The underside of a drone's removable port wing panel needs a smooth outer surface.

- Datum: main spar line, chord plane; x outboard from the aircraft's centreline.
- The panel runs from x = 595 to 1,620. Leading edge 120 then 60 mm ahead of the spar, trailing edge 201 then 163 behind it. Aerofoil 12.5% thick with 2.2% camber.
- It meets an upper skin in the chord plane.
- Inside, ribs stand at x = 595 and 680, and a shaped core backs the surface from 683 to 1,610, back to the aileron.
- Aileron: x = 948 to 1,552, hinge 133 then 110 mm behind the spar and 3.4 mm above the chord plane, nose radius 7.25 mm.
- A servo lid, 46 × 74 mm, lies flush at about x = 988, 70 mm behind the spar, square to the hinge.
- Air pressure about 0.85 kPa at 3 g. Rain and strong sun.
- Sixty a year.

With a core behind most of it, the skin there needs only to be smooth, weatherproof and light. Elsewhere it carries the air pressure alone. The widest gap is the 82 mm between the two ribs. As a flat strip held at both, the skin sees 0.00085 × 82² / (2 × 0.6²) = 8 MPa, against about 40 MPa for ASA. It dishes there by about 1 mm at 3 g. I form it from ASA sheet, which stands sun well, to 0.6 mm. The sheet thins to about 0.45 mm round the nose. A one-sided forming tool is affordable at 60 a year, where an injection tool for a part a metre long is not.

The tool is female, so the accurate face is the one in the airflow. The rim stops 0.08 mm short of the chord plane. That leaves room for glue against the upper skin, and lets the shape draw straight out.

After forming, a router cuts the aileron's notch and the servo's window. The notch ends 4 mm ahead of the hinge, so the skin covers the front of the aileron's nose. The window leaves 0.6 mm round the lid. Corners have a 2.2 mm radius to suit the cutter.

The model, in FreeCAD:

```python
"""Lower port skin."""

import math
import FreeCAD as App
import Part
from FreeCAD import Vector

BOND, RIM_GAP = 0.1, 0.08  # glue line; half of that between two shells' rims
PLY = 3
BOOM_X = 550
SOCKET_HALF, TIP_X = 45, 1620
PANEL_X = BOOM_X + SOCKET_HALF
PLANFORM = [(PANEL_X, -120, 201), (TIP_X, -60, 163)]  # x, leading and trailing edge
WING_THICK, WING_CAMBER = 0.125, 0.022
SKIN, NOSE_SKIN = 0.6, 0.45  # bonded to a foam core over most of its area, and drawn thinner round the nose
EDGE, EDGE_RIM = 2.4, 0.8  # blunt trailing edges, and the width of a skin's rim there
HINGE_RIB_X = (945, 1552)
FLAP_CHORD = 55
SKIN_STOP = 4
AILERON_X, AILERON_HORN_X, AILERON_LIFT = (HINGE_RIB_X[0] + PLY, HINGE_RIB_X[1]), 975, 3.4
SHORT_LINK = 52
SERVO = (40, 20, 26)
SERVO_OFFSET = 10
LID = (46, 74)
LID_X = 15
LID_T = 1.6
LID_SEAT = SERVO[1] / 2 + 0.2


def sin(a):
    return math.sin(math.radians(a))


def cos(a):
    return math.cos(math.radians(a))


def steps(a, b, count):
    return [a + (b - a) * k / count for k in range(count + 1)]


def root(f, a, b):
    """Where f changes its sign between a and b."""
    rising = f(b) > f(a)
    for _ in range(24):
        m = (a + b) / 2
        a, b = (a, m) if (f(m) > 0) == rising else (m, b)
    return m


def curve(points):
    spline = Part.BSplineCurve()
    spline.interpolate(Points=points, Parameters=steps(0, 1, len(points) - 1))
    return spline.toShape()


def foil_point(u, le, chord, thick, camber=0, inset=0):
    """u runs from the trailing edge below (-1) round the nose (0) to the trailing edge above (1)."""
    def outside(v):
        t = v * v
        half = 5 * thick * chord * (0.2969 * abs(v) - 0.126 * t - 0.3516 * t ** 2 + 0.2843 * t ** 3 - 0.1036 * t ** 4) + EDGE / 2 * t
        return le + chord * t, 4 * camber * chord * t * (1 - t) * (1.2 - 0.4 * t) + math.copysign(half, v)

    (y, z), (y0, z0), (y1, z1) = outside(u), outside(u - 1e-6), outside(u + 1e-6)
    step = math.hypot(y1 - y0, z1 - z0)
    return y + inset * (z1 - z0) / step, z - inset * (y1 - y0) / step


def foil_side(foil, side, inset=0, end=None, count=16):
    """Points from the nose to the trailing edge, or to y = end."""
    last = side if end is None else root(lambda u: foil_point(u, *foil, inset)[0] - end, 0.1 * side, side)
    points = [foil_point(u, *foil, inset) for u in steps(0, last, count)]
    return points if end is None else points[:-1] + [(end, points[-1][1])]


def foil_z(foil, y, side, inset=0):
    return foil_side(foil, side, inset, y, 1)[-1][1]


def wing_foil(x):
    (x0, le0, te0), (x1, le1, te1) = PLANFORM
    t = (x - x0) / (x1 - x0)
    le, te = le0 + (le1 - le0) * t, te0 + (te1 - te0) * t
    return le, te - le, WING_THICK, WING_CAMBER


def skin_wire(x, side):
    """The section of one skin, whose rim lies in the chord plane."""
    foil = wing_foil(x)
    te = foil[0] + foil[1]
    nose, inner = [foil_side(foil, side, wall, te - EDGE_RIM, 24) for wall in (NOSE_SKIN, SKIN)]
    outside = [Vector(x, y, z) for y, z in foil_side(foil, side, 0, None, 24)]
    inside = [Vector(x, y, z) for y, z in (nose[:7] + inner[7:])[::-1]]
    rim = [outside[-1], Vector(x, te, 0), Vector(x, te - EDGE_RIM, 0), inside[0]]
    lines = [Part.makeLine(a, b) for a, b in zip(rim, rim[1:])]
    return Part.Wire([curve(outside)] + lines + [curve(inside), Part.makeLine(inside[-1], outside[0])])


AILERON_SKEW = math.degrees(math.atan((PLANFORM[0][2] - PLANFORM[1][2]) / (TIP_X - PANEL_X)))


def aileron_y(x):
    return sum(wing_foil(x)[:2]) - FLAP_CHORD / cos(AILERON_SKEW)


def servo_centre():
    """In the wing's frame, with the servo's lid flush in the lower skin."""
    foil, y = wing_foil(AILERON_HORN_X + LID_X), aileron_y(AILERON_HORN_X)
    front, rear = [foil_z(foil, y - SHORT_LINK - SERVO_OFFSET + k * LID[1] / 2, -1) for k in (-1, 1)]
    tilt = math.degrees(math.atan((rear - front) / LID[1]))
    lift = (front + rear) / 2 - 0.3 + SERVO_OFFSET * sin(tilt) + LID_SEAT + LID_T - AILERON_LIFT
    at = App.Placement(Vector(AILERON_HORN_X, y, AILERON_LIFT), App.Rotation(Vector(0, 0, 1), -AILERON_SKEW))
    shaft = App.Placement(Vector(0, -math.sqrt(SHORT_LINK ** 2 - lift ** 2), lift), App.Rotation(Vector(1, 0, 0), tilt))
    return (at * shaft).multVec(Vector(LID_X, -SERVO_OFFSET, -LID_SEAT))


def wing_skin(stations, side):
    """Its rim stops half a glue line short of the chord plane."""
    shell = Part.makeLoft([skin_wire(x, side) for x in stations], True, True)
    z = RIM_GAP if side > 0 else -RIM_GAP - 100
    return shell.common(Part.makeBox(TIP_X - PANEL_X + 20, 500, 100, Vector(PANEL_X - 10, -200, z)))


PANEL_STATIONS = (PANEL_X + BOND, TIP_X - BOND)
TRIM_R = 2  # the router's corner
SERVO_CENTRE = servo_centre()


def round_corners(block):
    upright = [e for e in block.Edges if e.BoundBox.ZLength > 50]
    return block.makeFillet(TRIM_R + 0.2, upright)


def panel_skin_holes():
    """The aileron's notch and the servo's window."""
    (x0, x1), back = AILERON_X, PLANFORM[0][2] + 20
    corners = [(x0, aileron_y(x0) - SKIN_STOP), (x1, aileron_y(x1) - SKIN_STOP), (x1, back), (x0, back)]
    outline = Part.makePolygon([Vector(x, y, -50) for x, y in corners + corners[:1]])
    notch = round_corners(Part.Face(outline).extrude(Vector(0, 0, 100)))

    width, length = LID[0] + 1.2, LID[1] + 1.2
    window = round_corners(Part.makeBox(width, length, 100, Vector(-width / 2, -length / 2, -50)))
    window = window.rotated(Vector(0, 0, 0), Vector(0, 0, 1), -AILERON_SKEW)
    window = window.translated(Vector(SERVO_CENTRE.x, SERVO_CENTRE.y, 0))
    return notch, window


result = wing_skin(PANEL_STATIONS, -1)
for hole in panel_skin_holes():
    result = result.cut(hole)

Part.show(result)
```
